- Wheel rim for a small robot car; users push it on by hand, without a tool or screw.
- Datum: the wheel's axis and the plane of its inner side, z outward, in mm.
- Motor shaft: nylon, 5.4 diameter, round up to z −3.2 and from there with two flats 3.7 apart, ending at z 4.8.
- Gearbox face at z −4.2, with a boss round the shaft up to z −3.6. Two bolt heads stand on it up to z −1.8, 22.3 from the axis.
- Tyre: soft rubber, 68 outside and 26 wide. Its bore is 46.2 when relaxed, and its two beads span 22.9. It is stretched on by hand and must not creep off sideways.
- Load: 20 N radially at z 13, and 0.08 N m from the stalled motor.
- Indoor use; 8,000 a year.

A hand push has to hold the wheel, so the socket does the gripping. It is 7.8 mm deep and follows the shaft's flats. Four small ribs bite up to 0.14 mm into the shaft and take up the tolerance of both parts. The hub starts 3 mm inboard of the wheel's inner face, 0.6 mm short of the gearbox's boss and 0.2 mm short of the shaft's round part, and the socket seats on the shaft's end. That keeps the rim 1.8 mm clear of the bolt heads.

At 8,000 a year the shape suits ABS moulding. The tyre's seat is 48 mm in diameter, 1.8 mm over the tyre's bore, between flanges of 51.5 mm that stop it creeping. Two slides form this groove.

Five spokes, 3 mm thick, join hub and barrel near the outer face, each with a 1.4 mm rib behind it. The barrel is about 2 mm thick, and its bore is open to the inner side for the core.

CAD program (CadQuery, mm):

```python
"""Rim. The inner face lies on z = 0."""

import math
import cadquery as cq

DRAFT, CORE_DRAFT = 1, 0.6  # of the mouldings, and of their cores and pins
ROOT_R = 0.5  # in the mouldings' inside corners
TYRE_W = 26
RIM_D, RIM_SEAT_D, RIM_BORE, FLANGE_T = 51.5, 48, 44, 1.5
DISH_D, DISH_LEDGE_D = 46, 41.5
SPOKES, SPOKE_TIP_W, SPOKE_TAPER, SPOKE_ROOT_R = 5, 5.6, 8, 4
SPOKE_TOP, SPOKE_T, SPOKE_EDGE_R, SPOKE_RIB_T, SPOKE_RIB_H = 24.5, 3, 0.6, 1.4, 6
WELL_D, WELL_DEPTH, CAP_D, LUG_D, LUG_CIRCLE = 18, 2, 9.4, 1.6, 12.6
HUB_D, HUB_OUT, HUB_CORE_D, SOCKET_DEPTH = 9.6, 3, 3.4, 7.8  # the socket seats on the end of the shaft, 1.8 clear of the bolts' heads
CRUSH_RIB_D, CRUSH = 0.8, 0.14  # four ribs bite the flats and the round sides of the shaft
SHAFT_D = 5.4
SHAFT_FLATS = 3.7


def slope(degrees):
    return math.tan(math.radians(degrees))


def polar(radius, degrees):
    return radius * math.cos(math.radians(degrees)), radius * math.sin(math.radians(degrees))


def flatted(diameter, flats):
    """The section of the TT gear motor's shaft."""
    return cq.Sketch().circle(diameter / 2).rect(flats, diameter, mode="i")


def cone(bottom_r, top_r, height, x, y, z):
    return cq.Solid.makeCone(bottom_r, top_r, height, cq.Vector(x, y, z), cq.Vector(0, 0, 1))


outer, seat, under = RIM_D / 2, RIM_SEAT_D / 2, SPOKE_TOP - SPOKE_T
root = FLANGE_T + (outer - seat) * slope(2 * DRAFT)
floor = SPOKE_TOP - WELL_DEPTH
tip_x = DISH_D / 2
tip_r = math.hypot(tip_x, SPOKE_TIP_W / 2)
tip_angle = math.degrees(math.atan2(SPOKE_TIP_W / 2, tip_x))
notch_r = (SPOKE_TIP_W / 2 + tip_x * slope(SPOKE_TAPER)) / (polar(1, 180 / SPOKES)[1] + polar(1, 180 / SPOKES)[0] * slope(SPOKE_TAPER))
star = []
for k in range(SPOKES):
    star += [polar(tip_r, k * 360 / SPOKES + side * tip_angle) for side in (-1, 1)]
    star.append(polar(notch_r, (k + 0.5) * 360 / SPOKES))

barrel = (  # with its flanges and the dished outer face
    cq.Workplane("XZ")
    .polyline([
        (RIM_BORE / 2, 0), (outer, 0), (outer, FLANGE_T), (seat, root), (seat, TYRE_W - root), (outer, TYRE_W - FLANGE_T), (outer, TYRE_W),
        (DISH_D / 2, TYRE_W), (RIM_BORE / 2 + 0.3, under + 1.6), (DISH_LEDGE_D / 2 + 0.1, under + 1), (DISH_LEDGE_D / 2, under),
        (RIM_BORE / 2 - under * slope(DRAFT), under),
    ])
    .close()
    .revolve(360, (0, 0, 0), (0, 1, 0))
    .edges("%CIRCLE")
    .filter(lambda e: abs(e.radius() - seat) < 0.01)
    .fillet(ROOT_R)
)

notches = cq.selectors.BoxSelector((-notch_r - 1, -notch_r - 1, -1), (notch_r + 1, notch_r + 1, 1))
outline = cq.Sketch().polygon(star + star[:1]).vertices(notches).fillet(SPOKE_ROOT_R).reset()
spokes = (
    cq.Workplane("XY", origin=(0, 0, under))
    .placeSketch(outline)
    .extrude(SPOKE_T, taper=2 * DRAFT)
    .faces(">Z")
    .edges()
    .fillet(SPOKE_EDGE_R)
)

ribs = (  # a rib under each spoke
    cq.Workplane("XY", origin=(0, 0, under))
    .polarArray((seat - 1.5 + HUB_CORE_D) / 2, 0, 360, SPOKES)
    .rect(seat - 1.5 - HUB_CORE_D, SPOKE_RIB_T)
    .extrude(-SPOKE_RIB_H, taper=DRAFT)
)

hub = (  # with the back of the centre well
    cq.Workplane("XZ")
    .polyline([
        (0, -HUB_OUT), (HUB_D / 2, -HUB_OUT), (HUB_D / 2 + under * slope(DRAFT), under - 1.2),
        (WELL_D / 2 - 1, under - 1.2), (WELL_D / 2, under), (0, under),
    ])
    .close()
    .revolve(360, (0, 0, 0), (0, 1, 0))
    .edges("%CIRCLE")
    .edges(cq.selectors.RadiusNthSelector(1))
    .fillet(2 * ROOT_R)
)

rim = barrel.union(spokes).union(ribs).union(hub)
rim = rim.cut(cone(WELL_D / 2 - 1.4, WELL_D / 2, WELL_DEPTH, 0, 0, floor))
rim = rim.union(cone(CAP_D / 2 + 0.2, CAP_D / 2 - 0.2, WELL_DEPTH - 0.2, 0, 0, floor))
for k in range(SPOKES):
    rim = rim.union(cone(LUG_D / 2, LUG_D / 2 - 0.15, 1.1, *polar(LUG_CIRCLE / 2, (k + 0.5) * 360 / SPOKES), floor))
rim = rim.cut(cone(HUB_CORE_D / 2, HUB_CORE_D / 2 - (under + HUB_OUT) * slope(CORE_DRAFT), under + HUB_OUT, 0, 0, -HUB_OUT))

# socket for the TT shaft, 5.4 with flats of 3.7
sections = []
for depth in (0, SOCKET_DEPTH):
    play = 2 * (SOCKET_DEPTH - depth) * slope(CORE_DRAFT) + 0.04
    sections.append(flatted(SHAFT_D + play, SHAFT_FLATS + play).moved(cq.Location(cq.Vector(0, 0, depth))))
socket = cq.Workplane("XY", origin=(0, 0, -HUB_OUT)).placeSketch(*sections).loft()
rim = (
    rim.cut(socket)
    .faces("<Z")
    .edges()
    .filter(lambda e: e.Length() < HUB_D)
    .chamfer(0.4)
)

crush_rib_h = SOCKET_DEPTH - 1
for across, angle in ((SHAFT_FLATS, 0), (SHAFT_D, 90)):
    for turn in (0, 180):
        x, y = polar((across + CRUSH_RIB_D) / 2 - CRUSH, angle + turn)
        rim = rim.union(cone(CRUSH_RIB_D / 2 - SOCKET_DEPTH * slope(CORE_DRAFT), CRUSH_RIB_D / 2, crush_rib_h,
                             x, y, SOCKET_DEPTH - HUB_OUT + 0.2 - crush_rib_h))

result = rim
```
